Two guide rails and a gear rack run up the front of a welded column. Each needs a straight edge to lie against, so that the fitter has nothing to align. Three per robot makes 180 a year.

Rails and rack lie on seats that are 3,490 mm long and are ground after welding to 15.5 mm above the column's face. Take that ground face as datum. Runner blocks pass 6 mm above it. Between the right rail and the back of the rack there are 37 mm, which must hold the edges for both. The lift's pinion drives the rack with up to 7 kN at a pressure angle of 20°, and so pushes it sideways with 2.5 kN. Rack screws are 125 mm apart. Dust settles on everything.

Straightness over 3.5 m cannot survive welding, so the edge has to be made afterwards. I use flat bar, 20 x 10 mm in S235, sawn to 3,490 mm and welded to the column on edge beside its seat. When the seats are ground, the same set-up takes a nominal 3 mm off the top 5 mm of the bar's side. That strip is the datum; the rest of the side stays as rolled.

A welded column this long can be 3 mm out of straight. With 0.5 mm to grind off, a wheel set by the column's ends would miss parts of the strip by up to 2.5 mm, and still by 1 mm with the bow shared to both sides. With 3 mm and the bow shared, the wheel takes off between 1.5 and 4.5 mm and leaves at least 5.5 mm of bar. I ask the seats' designer to make each seat 2.5 mm narrower on the bar's side, 27.5 mm instead of 30 mm, to make room. Where the bar's top stands more than 4.5 mm above the ground seat, it is ground down too.

The bar rises 20 mm from the column, so its shoulder stands 4.5 mm above the seat. The runner blocks clear it by 1.5 mm. Two bars take 14 of the 37 mm between rail and rack.

The rack's side push, spread over one screw pitch, is 4.4 MPa (2,500 / (125 x 4.5)). The bar backs up the screws' clamping, so they need not locate anything.

CAD program (build123d, mm):

```python
"""Datum bar, lying along x with its ground strip on y = 0. z = 0 is the column's face, 15.5 mm below the seats' ground face."""

from build123d import *

DATUM_GRIND = 3  # nominal, off the bar's side: the welded column can be 3 out of straight
LEFT_RAIL = 3490
DATUM_T, DATUM_H, DATUM_SHOULDER = 10, 20, 5  # bars beside the seats, ground with them; rails and rack lie against them


def level(z):
    return Pos(0, 0, z)


with BuildPart() as bar:
    with Locations((0, DATUM_GRIND)):
        Box(LEFT_RAIL, DATUM_T, DATUM_H, align=(Align.CENTER, Align.MAX, Align.MIN))
    with Locations(level(DATUM_H)):
        Box(LEFT_RAIL, DATUM_GRIND, DATUM_SHOULDER, align=(Align.CENTER, Align.MIN, Align.MAX), mode=Mode.SUBTRACT)

result = bar.part
```
